The shaft joins a gearbox to a hollow omnidirectional wheel and carries the wheel. Distances run outward along the axle from the gearbox's mounting plate.

- Gearbox: nose ends at 12 mm; output shaft 16 mm, to 40 mm, with a 5 mm key. Torque 45 N m, 90 N m at peak.
- Tapered roller bearings 30 × 55 × 17 mm, at 24 to 41 mm and 63 to 80 mm, set by an M30×1.5 lock nut 7 mm wide on the gearbox side.
- Lip seal for a 48 mm shaft, at 83 to 91 mm; the housing ends at 92 mm.
- Wheel web: inner face at 106 mm, in a recess 80 mm across; 30 mm centre bore, 15 mm deep; six M8 screws on a 62 mm circle and a 6 mm dowel on the same circle, midway between two screws.
- Wheel load: 4 kN, up to 116 mm out, with 0.7 kN sideways at 127 mm radius.
- 240 a year; dusty floors.

Bending peaks at the outer bearing: 4 kN × 44.5 mm plus 0.7 kN × 127 mm is 267 N m. On a solid 30 mm journal that makes 101 MPa, turning with every revolution, so I choose quenched and tempered 42CrMo4.

The gearbox bore must therefore end before that bearing. It is 29 mm deep and its drill stops well short of 63 mm. Inside, a relief lets the slotting tool run out behind the 24 mm keyway. The keyway's corners lie on a 21.2 mm circle, so in a 21 mm relief the tool would strike 0.1 mm of steel. The relief is therefore turned to 21.5 mm, before the keyway is cut. The ring left takes 90 N m at 23 MPa.

The 48 mm seal land also forms the shoulder for the outer bearing. At its corner with the journal, at 80 mm, 233 N m still bend the shaft at 88 MPa, and a fatigue crack could start in a sharp corner. So it has a 0.8 mm fillet, which the bearing's 1 mm corner clears. The fillet raises the stress about 2.4 times, to some 210 MPa; this steel endures about 300 MPa. The flange is 78 mm across, to enter the 80 mm recess, and 12 mm thick, which gives the M8 threads one and a half diameters. A 12 mm long pilot centres the wheel.

The shaft is turned, the flange tapped and reamed, and journal and seal land are ground. Quenched and tempered steel, at about 30 HRC, is too soft for the seal land: dust under the lip would groove it. So the land is induction hardened to 55 HRC before it is ground.

The model, in build123d:

```python
"""Wheel shaft."""

import math
from build123d import *

DOWEL_D = 6
HUB_PCD = 62
HUB_SCREWS = 6
WHEEL_BEARING = (30, 55, 17)  # 32006: bore, outside, width
LAND_FROM = 41
LAND_TO = 63
SEAL = (48, 62, 8)  # DIN 3760 lip seal; its land is induction hardened to 55 HRC, then ground
SHAFT_FROM = 13
FLANGE_FROM = 94
FLANGE_TO = 106
FLANGE_D = 78
PILOT_D = 30
PILOT_L = 12
OUTPUT_D, OUTPUT_L, OUTPUT_KEY_W, OUTPUT_KEYWAY_TO, OUTPUT_KEYWAY_L = 16, 28, 5, 10.3, 24  # DIN 6885 for a 16 mm shaft
RUNNING = 0.04
JOURNAL_GRIP = 0.015
ON_BASE = (Align.CENTER, Align.CENTER, Align.MIN)
FLIP = Rot(180, 0, 0)


def half_section(points):
    """(radius, z) points, to be revolved about z."""
    with BuildSketch(Plane.XZ) as section:
        with BuildLine():
            Polyline(*points, close=True)
        make_face()
    return section.sketch


def turned(points):
    with BuildPart() as piece:
        revolve(half_section(points), Axis.Z)
    return piece.part


def bolt_circle(pcd, count, start=0):
    return [(pcd / 2 * math.cos(a), pcd / 2 * math.sin(a)) for a in (math.radians(start + 360 * k / count) for k in range(count))]


def blind_hole(d, depth, point=140):
    """A drilled hole with its point, from z = 0 down."""
    return turned([(0, 0), (d / 2, 0), (d / 2, -depth), (0, -depth - d / 2 / math.tan(math.radians(point / 2)))])


HUB_HOLES, HUB_DOWEL = bolt_circle(HUB_PCD, HUB_SCREWS, 180 / HUB_SCREWS), (HUB_PCD / 2, 0)
SHOULDER_FROM = LAND_TO + WHEEL_BEARING[2]
NUT_TO = LAND_FROM - WHEEL_BEARING[2]
JOURNAL_FROM = NUT_TO + 2
RELIEF_D, RELIEF_W = 21.5, 3  # run-out for the slotting tool, clear of the keyway's corners
SHOULDER_FILLET = 0.8  # clears the bearing's 1 mm corner

thread, journal, seal = WHEEL_BEARING[0] / 2, (WHEEL_BEARING[0] + JOURNAL_GRIP) / 2, SEAL[0] / 2
flange, pilot, end = FLANGE_D / 2, (PILOT_D - RUNNING) / 2, FLANGE_TO + PILOT_L
drilled = Pos(0, 0, SHAFT_FROM) * FLIP * blind_hole(OUTPUT_D - 0.5, OUTPUT_L + 4)
with BuildPart() as shaft:
    revolve(half_section([(0, SHAFT_FROM), (thread - 1, SHAFT_FROM), (thread, SHAFT_FROM + 1), (thread, JOURNAL_FROM),
                          (journal, JOURNAL_FROM + 1), (journal, SHOULDER_FROM), (seal - 1, SHOULDER_FROM), (seal, SHOULDER_FROM + 2),
                          (seal, FLANGE_FROM), (flange, FLANGE_FROM), (flange, FLANGE_TO - 0.5), (flange - 0.5, FLANGE_TO), (pilot, FLANGE_TO),
                          (pilot, end - 1), (pilot - 1, end), (0, end)]), Axis.Z)
    fillet([e for e in shaft.edges().filter_by(GeomType.CIRCLE) if abs(e.center().Z - SHOULDER_FROM) < 0.1 and e.radius < journal + 1],
           SHOULDER_FILLET)
    add(drilled, mode=Mode.SUBTRACT)
    with Locations((0, 0, SHAFT_FROM)):
        Cylinder(OUTPUT_D / 2, OUTPUT_L + 1, align=ON_BASE, mode=Mode.SUBTRACT)
        Box(OUTPUT_KEYWAY_TO, OUTPUT_KEY_W, OUTPUT_KEYWAY_L, align=(Align.MIN, Align.CENTER, Align.MIN), mode=Mode.SUBTRACT)
    with Locations((0, 0, SHAFT_FROM + OUTPUT_KEYWAY_L)):
        Cylinder(RELIEF_D / 2, RELIEF_W, align=ON_BASE, mode=Mode.SUBTRACT)
    for places, d in ((HUB_HOLES, 8), ([HUB_DOWEL], DOWEL_D)):
        with Locations(*[(x, y, FLANGE_TO) for x, y in places]):
            Hole(d / 2)

result = shaft.part
```
